A servo spins a resin mixing rotor at 4,500 rpm, with 1.27 N m rated and 3.8 N m at peak. Design the shaft between them. Heights count upwards from the face on which the rotor seats. The rotor has a 10 mm bore, 12 mm deep, and below it an M6 thread 12 mm deep; the motor turns in the tightening sense. A 10 mm rotary seal sits at 22 to 29 mm and holds back resin at 20 bar and rinse water at 40 bar. Two 6000 bearings (10 × 26 × 8 mm) sit at 58 to 66 and 114 to 122 mm. A clamp coupling with a 10 mm bore grips from 138 mm, 12 mm deep. When the nozzle is shut, 410 N push the shaft upwards. Fitters must be able to hold it while they unscrew the rotor. 150 a year.

The seal runs at 4,500 rpm against resin at 20 bar, so its track must be hard as well as rustproof. That points to 420 stainless, turned from both ends, hardened along the track, then ground there and on the bearing seats.

The track is 9.97 mm, just under the seats' 10 mm, so the lower bearing slides over it. A 15 degree cone at its lower end opens the seal's lip. The same diameter centres the rotor.

Between the bearings the shaft is 13 mm thick. Its upper shoulder passes the 410 N into the upper bearing.

A 10 mm long M6 stud pulls the rotor on to the end face. The 4.6 mm neck behind the thread is the weakest place: if it took all of the peak torque, it would see 200 MPa in shear. Friction on the face takes a share, but a torque that tightens also stretches the neck: at a friction of 0.1, 3.8 N m pull it with 4.5 kN. That is 270 MPa of tension with 110 MPa of shear, or 330 MPa together, and unhardened 420 yields at about 345 MPa. So the drive's peak must be limited to 1.9 N m, which halves the stress and still leaves the rated 1.27 N m. A 3 mm cross hole, just below the coupling, takes a holding pin.

The part in OpenSCAD (millimetres):

```openscad
// Mixer shaft. The face on which the rotor seats lies at z = 33.

$fn = 96;
eps = 0.1;

BEARING_Z = [91, 147];
ROTOR_TOP = 45;
ROTOR_SOCKET = ROTOR_TOP - 12;
SHAFT_TOP = 183;
TRACK_D = 9.97;
LOCK_PIN_Z = 168.5;

// An outline of [diameter, z] revolved about z.
module turned(outline) {
    rotate_extrude()
        polygon([for (p = outline) [p[0] / 2, p[1]]]);
}

TRACK_Z = [ROTOR_SOCKET + 2, BEARING_Z[0] - 1];  // a 15 degree cone leads the seal's lip on to it

module mixer_shaft() {
    low = BEARING_Z[0];
    high = BEARING_Z[1];
    z = ROTOR_SOCKET;

    difference() {
        turned([
            [0, z - 10], [4.6, z - 10], [6, z - 9.3], [6, z - 2],
            [4.6, z - 2], [4.6, z], [8.9, z],
            [TRACK_D, TRACK_Z[0]], [TRACK_D, TRACK_Z[1]],
            [10, TRACK_Z[1]], [10, low + 8],
            [13, low + 8], [13, high], [10, high],
            [10, SHAFT_TOP - 0.5], [9, SHAFT_TOP], [0, SHAFT_TOP]
        ]);

        // a pin here holds it while the rotor is undone
        translate([0, 5 + eps, LOCK_PIN_Z])
            rotate([90, 0, 0])
                cylinder(d = 3, h = 10 + 2 * eps);
    }
}

mixer_shaft();
```
